The brand wants its label on the top face of a small black servo. The face is glass-filled nylon with a fine moulded surface. The flat that is free measures 7.7 mm along the case and 10.9 mm across it; its edges are a rounded rim on three sides and the fillet of a raised boss on the fourth. The label must be at least 5 × 8 mm and must not run onto those curves, or it will lift. An assembler places it by hand at the end of the line. In use it meets dust, damp air, fingers and 0 to 40 °C, and carries no load. 100,000 a year.

A label that reaches the curves will peel, and a hand places it only to a few tenths. I therefore leave about 1 mm all round the free flat, which gives 5.7 × 9.0 mm, still above the 5 × 8 mm asked for.

Polyester film with its own adhesive stands damp and fingers, where paper would soften. It is 0.1 mm thick, so its edge offers little to catch on. The corners have a radius of 0.6 mm, because a sharp corner is where a label starts to lift. A steel-rule die cuts the outline from the roll in one stroke, and the labels stay on their backing until the assembler needs them.

The part in CadQuery (millimetres):

```python
"""Label."""

import cadquery as cq

LABEL_LENGTH = 5.7
LABEL_WIDTH = 9.0
LABEL_R = 0.6
LABEL_THICKNESS = 0.1

label = (
    cq.Workplane("XY")
    .rect(LABEL_LENGTH, LABEL_WIDTH)
    .extrude(LABEL_THICKNESS)
    .edges("|Z")
    .fillet(LABEL_R)
)

result = label
```
